Design the body and handle of a hand-squeezed sealant gun. Coordinates in mm: x from the rod's axis, negative toward the hand; z rearward from the back of the barrel's cap.

- Cap: 64 across, with 4.4 holes 16.5 either side of the axis, square to x. A hollow M14 x 1.5 screw enters 14 deep and seats a 12 mm spring.
- Rod: 8 mm, to be guided.
- Drive plate: 18 wide, 4 thick, x -20.5 to 15. It rests square with its rear face at z 37 and runs 10.6 forward.
- Trigger: 6 mm pivot pin at (-32, 35), cheeks 10.9 apart. Its 6 mm drive pin rests at (-17.3, 40). Closed, its stop lands at (-137, 60).
- Release plate: 3 thick, x -38 to 18, fork gap 7.6. It rests tilted 5.1 degrees, its hand end rearward, and that end rocks 6.5 degrees forward about (14, 65.8). Its spring starts at z 55.

Loads, rearward: 880 N at the rocking point or 1,150 N at the pivot. Outdoor use, 6 mm hanging peg, 50,000 a year.

One piece has to hold two pivots, a rod guide and a handle in line. At 50,000 a year that suits a die casting in A380, parted on the middle plane, with a slide for the flange and boss.

The 45 mm flange carries two pegs for the cap's holes. The boss behind it is tapped 17 mm deep. The body is 9 mm thick, with a window for the drive plate; a shoulder in it squares the plate, and its edge stops the drive pin. Pads make the pivot 10 mm thick, so the cheeks have about 0.45 mm of play each side.

The rear wall is 3 mm thick and grows to 4.2 mm round the 8.4 mm rod hole. Behind it, a lug with a 6 mm neck and a 13 mm head takes the fork and holds it against the thrust. A post stops the plate's swing.

The handle has a 3.6 mm web between ribs, stiff for little metal, and its back is 16 mm wide for the palm. A 9 x 15 mm slot takes the peg.

CAD program (build123d, mm):

```python
"""Frame."""

from math import cos, radians, sin, tan
from build123d import *

PEG_D = 4
PEG_H = 2.5
PEG_R = 16.5
PIVOT_X, PIVOT_Z, CRANK, CRANK_ANGLE = -32, 35, 15.5, 19
PIN_Z = PIVOT_Z + CRANK * sin(radians(CRANK_ANGLE))
RIVET_D = 6
PIVOT_HOLE = 6.2
DRIVE_TOP = PIN_Z - RIVET_D / 2
RELEASE_T, RELEASE_Z, RELEASE_TILT = 3, 65.5, 5.1
RELEASE_SWING = 6.5
FULCRUM_X = 14
FULCRUM_Z = RELEASE_Z + RELEASE_T / 2 / cos(radians(RELEASE_TILT)) - FULCRUM_X * tan(radians(RELEASE_TILT))
DRAFT, ROOT, CAST_EDGE = 2, 0.6, 0.8
WEB_HALF, NECK_HALF, RIM_HALF, BODY_HALF, WALL_HALF, POST_HALF, BACK_HALF, GUIDE_HALF = 1.8, 3, 4, 4.5, 6.5, 7.2, 8, 11
FLANGE_D, FLANGE_RIM, FLANGE_H, BOSS_D, BOSS_H = 45, 5, 7.5, 23, 19
POCKET_W, POCKET_DEPTH, POCKET_ARC, POCKET_DRAFT = 6.5, 3, 110, 8  # core out the flange
WALL_Z, WALL_T, WALL_ENDS = 52, 3, (-44, -7)
GUIDE_FOOT, GUIDE_TOP, GUIDE_CORNER, GUIDE_Z = (-16, 20), (-8, 9), 6, 50.8  # the rear wall widens and thickens round the rod
GUIDE_D, PAD_D, PAD_HALF = 8.4, 11, 5  # the rod's guide and the trigger's bearing
POST_X, POST_W = -18, 4  # stops the release plate just past square
POST_TOP = FULCRUM_Z - RELEASE_T - (FULCRUM_X - POST_X + POST_W / 4) * tan(radians(RELEASE_SWING - RELEASE_TILT))
SLOT_AT, SLOT_L, SLOT_W = (30, 35.5), 15, 9
MARKS, MARK_D, MARK_DEPTH = [(-17.5, 11.5), (-33.5, 47.5)], 6, 0.3
BACK_T, BACK = 3, [(-164, 64, 0), (-153, 74, 28), (-65, 59, 5.5), (-58.5, 70.5, 2.5), (-38, 53.5, 0)]
RIM_T, RIM = 2.2, [(-160, 66.5, 0), (-44.5, 43.5, 9), (-37, 36, 0)]
GRIP_WEB = [(-157, 66, 0), (-158, 68.5, 0), (-146, 72, 0), (-137, 71.5, 0), (-65, 59.5, 0), (-58.5, 69.5, 0), (-38, 53.5, 0),
            (-34, 38, 0), (-39, 37.5, 0), (-45, 43.5, 0)]
BODY = [(-21.5, 3, 0), (-22.5, 5.5, 0), (-29.5, 18.5, 0), (-39, 31, 6), (-36.5, 43.5, 2), (-45, 54.5, 0), (10, 54.5, 0),
        (10, 70.5, 3), (15.5, 70.5, 3), (33, 50.5, 0), (19.5, 50.5, 1), (19.5, 3, 0)]
PIN_STOP = PIN_Z + RIVET_D / 2  # the window's edge stops the drive pin when the trigger is open
WINDOW = [(-22.2, 18, 7), (16, 18, 2), (16, 42.5, 0), (10, 42.5, 0), (10, 51, 4), (-9, 51, 3), (-9, PIN_STOP, 2), (-22.2, PIN_STOP, 1.5)]
EAR_RIM_T, EAR_RIM_HALF, EAR = 2, 3, [(18, 3, 0), (20.3, 3.8, 0), (39, 27.8, 1.5), (39, 42.7, 1.5), (30, 52, 0), (18, 52, 0)]  # along the middle of its rim
KNEE_HALF, KNEE = 5.2, [(10, 52, 0), (16.8, 52, 4), (16.8, 45, 0)]  # the rear wall's edge turns down the spine
SHOULDER = [(10, 44, 0), (10, DRIVE_TOP, 1), (13.2, DRIVE_TOP, 1), (14, 39.8, 1), (17.5, 39.8, 0), (17.5, 44, 0)]  # squares the drive plate
LUG_GROOVE = [(-5.5, -4, 0), (12, -4, 0), (12, 0.7, 0), (0, 0.1, 3), (-5.5, 1, 0)]  # about the release plate's fulcrum
SCREW_D = 14
SCREW_PITCH = 1.5
SCREW_TAP_L = 17
UP = (Align.CENTER, Align.CENTER, Align.MIN)


def outline(corners):
    """A flat face through corners (x, y, radius)."""
    with BuildSketch() as sketch:
        with BuildLine():
            FilletPolyline(*[c[:2] for c in corners], radius=[c[2] for c in corners], close=True)
        make_face()
    return sketch.face()


def strip(corners, thickness):
    """A flat band with round ends along corners (x, y, radius)."""
    with BuildLine() as line:
        FilletPolyline(*[c[:2] for c in corners], radius=[c[2] for c in corners[1:-1]])
    return Face(line.wire().offset_2d(thickness / 2))


def box_corners(ends, z0, z1, radius=0):
    return [(ends[0], z0, radius), (ends[1], z0, radius), (ends[1], z1, radius), (ends[0], z1, radius)]


def disc(at, d):
    return Pos(*at) * Face(Wire.make_circle(d / 2))


def layer(face, half, edge=0.0):
    """One side of a die-cast layer, from the parting plane XZ toward -y: drafted, with rounded edges."""
    with BuildPart() as part:
        extrude(Plane.XZ * face, half, dir=(0, -1, 0))
        draft([f for f in part.faces() if abs(f.normal_at().Y) < 0.5], Plane.XZ, DRAFT)
        if edge:
            fillet(part.faces().sort_by(Axis.Y)[0].edges(), edge)
    return part.part


def sunk(face, floor, half, edge):
    """The hollow that sinks a layer from half down to floor."""
    return mirror(layer(face, half - floor, edge), Plane.XZ.offset(half / 2))


def rooted(base, rib, radius=ROOT):
    """A layer and a higher one, with a radius where the higher one rises."""
    top = base.bounding_box().min.Y
    with BuildPart() as part:
        add(base)
        add(rib)
        fillet([e for e in part.edges(Select.NEW) if all(abs((e @ k).Y - top) < 1e-3 for k in (0, 0.5, 1))], radius)
    return part.part


def turned(corners, arc=360):
    """A solid of revolution about z from corners (r, z, radius)."""
    with BuildPart() as part:
        revolve(Plane.XZ * outline(corners), Axis.Z, arc)
    return part.part


def flange_pockets():
    with BuildPart() as pockets:
        with BuildSketch():
            for middle in (0, 180):
                SlotArc(Edge.make_circle(PEG_R, start_angle=middle - POCKET_ARC / 2, end_angle=middle + POCKET_ARC / 2), POCKET_W)
        extrude(amount=POCKET_DEPTH, taper=POCKET_DRAFT)
        fillet(pockets.edges().group_by(Axis.Z)[-1], CAST_EDGE)
    return pockets.part


def flange_pegs():
    return [Pos(0, y, 0) * Solid.make_cone(PEG_D / 2, PEG_D / 2 - 0.2, PEG_H, Plane.YX) for y in (-PEG_R, PEG_R)]


def frame_side():
    """What one die half forms of the frame, without holes and pockets."""
    with BuildSketch() as ear:
        add(outline(EAR))
        with Locations(SLOT_AT):
            SlotOverall(SLOT_L, SLOT_W, rotation=90, mode=Mode.SUBTRACT)
    with BuildPart() as guide:
        for ends, y in ((GUIDE_FOOT, 0), (GUIDE_TOP, GUIDE_HALF)):
            with BuildSketch(Plane.XZ.offset(y)):
                lean = y * tan(radians(DRAFT))
                add(outline(box_corners(ends, GUIDE_Z + lean, WALL_Z + WALL_T - lean)))
        loft(ruled=True)
        fillet(guide.edges().filter_by(lambda e: abs(e.center().Y + GUIDE_HALF) < 1e-3 and e.length < GUIDE_CORNER), GUIDE_CORNER)
        fillet(guide.edges().filter_by(lambda e: e.center().Y < -1 and e.length > GUIDE_CORNER + 1), ROOT)
    boss = turned([(0, 0, 0), (FLANGE_D / 2, 0, 0), (FLANGE_D / 2, FLANGE_RIM, 1.5), (BOSS_D / 2, FLANGE_H, 1.2), (BOSS_D / 2, BOSS_H - 0.5, CAST_EDGE), (0, BOSS_H + 1, 0)], -180)
    body, web = layer(outline(BODY) - outline(WINDOW), BODY_HALF, ROOT), layer(outline(GRIP_WEB), WEB_HALF)
    wall = layer(outline(box_corners(WALL_ENDS, WALL_Z, WALL_Z + WALL_T, 1.2)), WALL_HALF, CAST_EDGE)
    with BuildPart() as frame:
        add([rooted(body, boss), rooted(body, wall), layer(disc((PIVOT_X, PIVOT_Z), PAD_D), PAD_HALF)])
        add([rooted(layer(ear.face(), WEB_HALF, ROOT), rib, 0.4) for rib in (body, layer(strip(EAR[1:-1], EAR_RIM_T), EAR_RIM_HALF, ROOT))])
        add([rooted(web, rib, 1) for rib in (body, layer(strip(BACK, BACK_T), BACK_HALF, 1))])
        add(rooted(web, layer(strip(RIM, RIM_T), RIM_HALF, ROOT)))
        add([guide.part, layer(strip(KNEE, BACK_T), KNEE_HALF, ROOT), layer(outline(SHOULDER), WEB_HALF, ROOT)])
        add(layer(outline(box_corners((POST_X - POST_W / 2, POST_X + POST_W / 2), WALL_Z + 0.5, POST_TOP, 1.1)), POST_HALF, CAST_EDGE))
        add(layer(split(outline(BODY), Plane.ZX.offset(FULCRUM_Z - 2)).face(), WALL_HALF, ROOT))  # the lug's head
        add(sunk(Pos(FULCRUM_X, FULCRUM_Z) * outline(LUG_GROOVE), NECK_HALF, WALL_HALF, CAST_EDGE), mode=Mode.SUBTRACT)
        with Locations(*[Plane.XZ.offset(BODY_HALF - MARK_DEPTH) * Pos(*at) for at in MARKS]):  # ejector marks
            Cone(MARK_D / 2 - 0.2, MARK_D / 2, MARK_DEPTH, align=UP, mode=Mode.SUBTRACT)
    return frame.part


with BuildPart() as frame:
    add(frame_side())
    mirror(about=Plane.XZ)
    add(flange_pockets(), mode=Mode.SUBTRACT)
    add(flange_pegs())
    Cylinder(SCREW_D / 2, SCREW_TAP_L, align=UP, mode=Mode.SUBTRACT)
    Cylinder((SCREW_D - SCREW_PITCH) / 2, BOSS_H + 2, align=UP, mode=Mode.SUBTRACT)
    Cylinder(GUIDE_D / 2, WALL_Z + WALL_T, align=UP, mode=Mode.SUBTRACT)
    with Locations(Plane.XZ * Pos(PIVOT_X, PIVOT_Z)):
        Cylinder(PIVOT_HOLE / 2, 2 * PAD_HALF, mode=Mode.SUBTRACT)

result = frame.part
```
